A soft suction cup needs a firm back where it joins its moving stem. The stem's end face is the datum: 13.4 mm across with flats 12 mm apart, edges broken by 0.3 mm, and an M8 x 1 hole in the middle. A screw clamps the stack with about 1.9 kN. Its neck is 9.92 mm across and 2.6 mm long; above it a 14 mm boss must press on this part, metal to metal.

The cup's back is flat out to 25 mm diameter, then slopes away toward the sheet. The part moves with the cup 100 times a minute in paper dust, so low mass helps. 2,000 a year are required.

This is a flat disc of 6061-T6, turned and hard anodised against rubbing and dust. Its 25 mm diameter backs the whole flat of the cup and stops where the slope begins, so the dish stays free to flex.

The 10 mm bore, as turned, has 0.08 mm of play on the screw's neck. The hard coat takes up 0.02 to 0.04 mm of that, so the finished disc is centred with 0.04 to 0.06 mm. The thickness is 3 mm. It has to exceed the 2.6 mm neck, or the neck would land on the stem before the boss clamped anything.

The smallest bearing area is on the stem, about 48 mm² after its flats and broken edge. The clamp load gives 1,900 / 48 = 40 MPa there, well below the alloy's yield of about 276 MPa. The bore keeps a sharp edge on the stem side to save that area. Both outer edges are chamfered 0.3 mm, as is the bore's edge toward the cup.

CAD program (CadQuery, mm):

```python
"""Cup holder. Backs the cup, centred on the clamping screw's neck; origin on the face that bears on the stem."""

import cadquery as cq

EDGE = 0.3
HOLDER_D, HOLDER_T = 25, 3
NECK_D = 10

result = (
    cq.Workplane("XY")
    .circle(HOLDER_D / 2)
    .extrude(HOLDER_T)
    .edges("%CIRCLE")
    .chamfer(EDGE)
    .faces(">Z")
    .workplane()
    .hole(NECK_D)
    .faces(">Z")
    .edges(cq.selectors.RadiusNthSelector(0))
    .chamfer(EDGE)
)
```
